Between a robot's wrist and its tool flange, both 120 mm in diameter, lies a bare metal clamp: 116 mm diameter, 11.5 mm wide, with two screw recesses in its outside. Fingers and dirt must be kept away from it.

The slot between wrist and tool flange is 13 mm wide. The clamp sits 1 mm from the wrist and 0.5 mm from the tool flange. It turns with the tool, up to 180°/s, while the wrist's face stands still. A fitter must get at the clamp's screws in the field without taking the tool off. The tool is a gripper much wider than the flange, with hoses that run back to the arm. Indoors, 0 to 45 °C, splashes. 300 a year.

A cover that bares the screws with the tool still in place must either be split or stretch. A closed ring of silicone can't come off past the gripper and its hoses, but it stretches by 5% to roll back over the wrist's 120 mm edge, and has no joint to catch dirt. Only to change the ring itself must the gripper come off.

It should hold itself on the clamp, warm or cold, so the bore is moulded at 114.2 mm, about 1.5% smaller than the clamp's 116 mm. The wall is 3.4 mm, which bridges the screw recesses and brings the ring slightly proud of the 120 mm neighbours.

The width is 12 mm. That fills the slot from the tool flange up to 1 mm from the wrist, so the ring turns without rubbing. Small 0.6 mm chamfers break the outer edges. The section is a plain rectangle, which a simple press mould can form.

The model, in CadQuery:

```python
"""Tool joint ring."""

import cadquery as cq

GAP = 1  # between a housing and the joint ring that turns on it
LIGHT_SPLIT = 6.5
RING_STRETCH = 0.015  # a joint ring's bore is this share smaller than its clamp, so that it grips when warm too

lip = (LIGHT_SPLIT - GAP - 0.5) / 2
link_rim = lip + 1

TOOL_R = 60

groove = lip + 0.5
depth = link_rim + groove  # of the tool socket's rebate

# As moulded, before it is stretched over the clamp.
r, width = TOOL_R - 2, LIGHT_SPLIT - GAP + depth
bore = round(r * (1 - RING_STRETCH), 1)

result = (
    cq.Workplane("XY")
    .circle(r + 2.5)
    .extrude(width)
    .edges("%CIRCLE")
    .chamfer(0.6)
    .faces(">Z")
    .workplane()
    .hole(2 * bore)
)
```
